Needed 120,000 times a year, two to a robot vacuum, this cover closes the outer side of a swinging wheel gearbox and carries half of its pivot. Take the pivot axis and the cover's seat on the case as datum. A fixed saddle, 8.4 mm in bore, lies 3.8 to 7.4 mm outward and takes up to 130 N when the wheel is knocked. The case has an end of 14.4 mm radius round the pivot and is 36.4 mm wide from 18.9 to 56.7 mm along the arm. Gear pins of 2 mm end 0.2 mm below the seat at 18.9 mm and 0.8 mm above the seat at 37.8 mm. The gear on the first ends 4 mm below the seat. An 8 x 4 mm bush for the 4 mm axle sits at 56.7 mm. Screws of 2.2 mm lie at 28.35 and 47.25 mm, 15.6 mm to each side.

The cover has to line up pivot, pins and axle at once, so all their seats are in a single ABS moulding on a 1.6 mm plate. Its outline is symmetrical about the arm, so one mould serves both sides of the robot.

The pivot is a hollow stub, 8 mm outside and 4.8 mm inside, which keeps its wall near 1.6 mm and free of sink marks beyond the collar. With 130 N at 2.1 mm from the collar it sees about 6 MPa. A 12 mm collar round its foot takes the side thrust, 0.3 mm short of the saddle. There stub, collar and plate make a solid ring 3.6 mm wide and 3.5 mm deep, which can sink, as its core sets last. Even a sink of 0.1 mm would only widen the gap to the saddle from 0.3 to 0.4 mm, so the collar still takes the thrust.

A boss reaches 3.8 mm down round the first pin and stops 0.2 mm above its gear, so the gear can't climb. Both pin holes end blind and keep the pins in. The bush is pressed in from the inside, against a lip.

The part in CadQuery (millimetres):

```python
"""Wheel case cover. The origin lies on the pivot axis, 14.2 mm below the cover's seat on the case; x runs along the arm and z outward."""

import math
import cadquery as cq

DRAFT = 0.6
SMALL_CLEAR = 2.5
PIN = 2.0
SIDES = (1, -1)
AXLE_D = 4.0
BUSH_D = 8.0
WHEEL_M = 0.6
WHEEL_PINION = 13
WHEEL_GEAR = 50
WHEEL_STEP = WHEEL_M * (WHEEL_PINION + WHEEL_GEAR) / 2
ARM = 3 * WHEEL_STEP
CASE_H = 14.2
CASE_END_R = 14.4
CASE_R = 18.2
COVER_T = 1.6
WHEEL_LEVELS = (2.2, 6.0, 10.2)
CASE_SCREWS = [(k * WHEEL_STEP, s * 15.6) for k in (1.5, 2.5) for s in SIDES]
TRUNNION_D = 8.0


def polar(r, angle, at=(0, 0)):
    return at[0] + r * math.cos(math.radians(angle)), at[1] + r * math.sin(math.radians(angle))


def level(z):
    return cq.Workplane("XY", origin=(0, 0, z))


def wheel_case_outline(plane):
    """The outline of a belt round the pivot end and the first wheel, running on as a slot to the end of the arm."""
    wheel = (WHEEL_STEP, 0)
    normal = math.degrees(math.acos((CASE_END_R - CASE_R) / WHEEL_STEP))
    middle = (normal + 90) / 2
    return (
        plane.moveTo(*polar(CASE_END_R, normal))
        .lineTo(*polar(CASE_R, normal, wheel))
        .threePointArc(polar(CASE_R, middle, wheel), (WHEEL_STEP, CASE_R))
        .lineTo(ARM, CASE_R)
        .threePointArc((ARM + CASE_R, 0), (ARM, -CASE_R))
        .lineTo(WHEEL_STEP, -CASE_R)
        .threePointArc(polar(CASE_R, -middle, wheel), polar(CASE_R, -normal, wheel))
        .lineTo(*polar(CASE_END_R, -normal))
        .threePointArc((-CASE_END_R, 0), polar(CASE_END_R, normal))
        .close()
    )


def bush_seat(mouth, bottom):
    r, way = BUSH_D / 2 - 0.03, math.copysign(1, bottom - mouth)
    return (
        cq.Workplane("XZ", origin=(ARM, 0, 0))
        .polyline([(0, mouth), (r + 0.3, mouth), (r, mouth + 1.2 * way), (r, bottom), (0, bottom)])
        .close()
        .revolve(360, (0, 0, 0), (0, 1, 0))
    )


top, pins = CASE_H + COVER_T, [(k * WHEEL_STEP, 0) for k in (1, 2)]

cover = wheel_case_outline(level(CASE_H)).extrude(COVER_T)
cover = cover.union(level(top).circle((TRUNNION_D + 4) / 2).extrude(1.9))  # thrust collar
cover = cover.union(level(top).circle((TRUNNION_D + 0.1) / 2).extrude(6, taper=DRAFT))
cover = cover.union(level(top).moveTo(ARM, 0).circle(11.4 / 2).extrude(CASE_H + 5.4 - top, taper=DRAFT))
cover = cover.union(level(top).pushPoints(pins).circle(5 / 2).extrude(1))
cover = cover.union(
    level(CASE_H).moveTo(WHEEL_STEP, 0).circle(5 / 2).extrude(WHEEL_LEVELS[2] + 0.2 - CASE_H, taper=DRAFT)
)

cover = cover.cut(level(CASE_H).circle((TRUNNION_D - 3.2) / 2).extrude(top + 4.4 - CASE_H, taper=DRAFT))
cover = cover.cut(bush_seat(CASE_H, CASE_H + 4))
cover = cover.cut(level(CASE_H).moveTo(ARM, 0).circle((AXLE_D + 0.8) / 2).extrude(COVER_T + 6))
cover = cover.cut(level(CASE_H).pushPoints(CASE_SCREWS).circle(SMALL_CLEAR / 2).extrude(COVER_T + 6))
cover = cover.cut(
    level(WHEEL_LEVELS[2]).pushPoints(pins).circle((PIN + 0.06) / 2).extrude(top - 0.4 - WHEEL_LEVELS[2])
)

result = cover
```
